Upper half of the swivelling caster under a robot vacuum's nose. Datum: the swivel axis, with heights from the floor.

- Turns in a well 51.8 mm across, whose ceiling at 29 mm takes the thrust.
- A knurled 5 mm steel stem is pressed in from below. Its 7.5 mm head has its upper face at 22 mm.
- The wheel is 24.5 mm across and 14.6 mm wide. It runs on a 3 × 20 mm pin, 13.3 mm behind the axis and 12.25 mm high.
- The lower half is a bowl whose rim is at 26 mm, 49.6 mm outside and 46 mm inside. It holds the pin up from below.
- The bowl's two screw seats end at 10.6 mm height, 12 mm to either side and 2 mm behind the axis. The 2.6 mm tapping screws reach 6 mm further.
- Load: 22 N up through the wheel. Dust and hair.
- 60,000 a year.

The part ties stem, wheel pin and bowl together, so I mould it in one piece of ABS.

A disc 49.6 mm across and 2 mm thick closes the bowl at 26 mm, 1.5 mm above the wheel. A 9 mm boss rises through it to 29 mm. Only that small ring rubs on the well's ceiling; the disc stays 1 mm below it. The boss also runs down to 22 mm, which gives the stem 7 mm of press fit in a 4.94 mm bore.

Two blocks beside the wheel carry half-round seats for the pin, open below. The pin drops in with its wheel, and the bowl closes the seats.

At the boss's edge the load's lever is 13.3 − 4.5 = 8.8 mm. If only a 9 mm strip of the disc worked, 22 × 8.8 / (9 × 2² / 6) would be 32 MPa. The rest of the disc shares it.

Two posts take the screws, and three short stubs centre the bowl's rim.

The model, in FreeCAD:

```python
"""Caster top."""

import FreeCAD as App
import Part
from FreeCAD import Vector
from math import cos, radians, sin, tan

SIDES = (1, -1)
DRAFT = 0.6
WALL = 2.0
PILOT = 2.1
BOSS = 6.0
TURRET_R = 24.8
CASTER_D, CASTER_W, TRAIL = 24.5, 14.6, 13.3
CASTER_SCREW, CASTER_SEAT = (12, 2), 8.6
TURRET_Z = 26
WELL_Z = 29
STEM_D = 5
STEM_FOOT = 22
CASTER_PIN_D, CASTER_PIN_L = 3, 20


def polar(r, angle, about=(0, 0)):
    return about[0] + r * cos(radians(angle)), about[1] + r * sin(radians(angle))


def paired(points):
    return [(s * p[0], *p[1:]) for p in points for s in SIDES]


def prism(x0, x1, y0, y1, z0, z1, lean=DRAFT):
    """The rectangle at z0, extruded up to z1. It narrows on the way by lean degrees a side, and widens if that is negative."""
    height = z1 - z0
    inset = height * tan(radians(lean))
    # makeWedge tapers along y, so the body is turned upright afterwards
    body = Part.makeWedge(x0, 0, -y1, -y1 + inset, x0 + inset,
                          x1, height, -y0, -y0 - inset, x1 - inset)
    body.rotate(Vector(0, 0, 0), Vector(1, 0, 0), 90)
    body.translate(Vector(0, 0, z0))
    return body


def post(at, d, z0, z1, lean=DRAFT):
    """A round boss or hole, d across at z0."""
    base, axis, length = Vector(*at, z0), Vector(0, 0, z1 - z0), abs(z1 - z0)
    if lean:
        return Part.makeCone(d / 2, d / 2 - length * tan(radians(lean)), length, base, axis)
    return Part.makeCylinder(d / 2, length, base, axis)


def pin(at, d, z0, z1):
    return post(at, d, z0, z1, 0)


def pilot(at, z0, z1, d=PILOT, lean=0):
    """A cored hole for a tapping screw, with its mouth at z0."""
    return post(at, d, z0, z1, lean)


def slot(y, z, d, z0, x0, x1):
    """A seat along x for a rod d across at (y, z), open down to z0."""
    a, b = Vector(x0, y - d / 2, z0), Vector(x0, y - d / 2, z)
    c, e = Vector(x0, y + d / 2, z), Vector(x0, y + d / 2, z0)
    edges = [Part.LineSegment(a, b).toShape(),
             Part.Arc(b, Vector(x0, y, z + d / 2), c).toShape(),
             Part.LineSegment(c, e).toShape(),
             Part.LineSegment(e, a).toShape()]
    return Part.Face(Part.Wire(edges)).extrude(Vector(x1 - x0, 0, 0))


def make_caster_top():
    half, axle, end, seat = CASTER_W / 2 + 0.3, CASTER_D / 2, CASTER_PIN_L / 2 + 0.35, CASTER_PIN_D + 0.06
    top = pin((0, 0), 2 * TURRET_R, TURRET_Z, TURRET_Z + WALL)
    bosses = [post((0, 0), 9, WELL_Z, TURRET_Z, -DRAFT), post((0, 0), 9, STEM_FOOT, TURRET_Z, -DRAFT)]
    bosses += [post(at, BOSS - 0.4, CASTER_SEAT + WALL, TURRET_Z, -DRAFT) for at in paired([CASTER_SCREW])]
    for x0, x1 in ((half + 0.2, end + 1.4), (-end - 1.4, -half - 0.2)):
        bosses.append(prism(x0, x1, TRAIL - 3.2, TRAIL + 3.2, axle - 0.4, TURRET_Z, -DRAFT))
    bosses += [post(polar(TURRET_R - 3.3, a), 2.4, TURRET_Z, TURRET_Z - 2.5, 4) for a in (-90, 30, 150)]
    top = top.multiFuse(bosses).removeSplitter()
    holes = [slot(TRAIL, axle, seat, 5, -end, end),
             pin((0, 0), STEM_D - 0.06, 0, WELL_Z),
             *(pilot(at, CASTER_SEAT + WALL, TURRET_Z - 2, lean=DRAFT) for at in paired([CASTER_SCREW]))]
    for hole in holes:
        top = top.cut(hole)
    return top.removeSplitter()


result = make_caster_top()
Part.show(result)
```
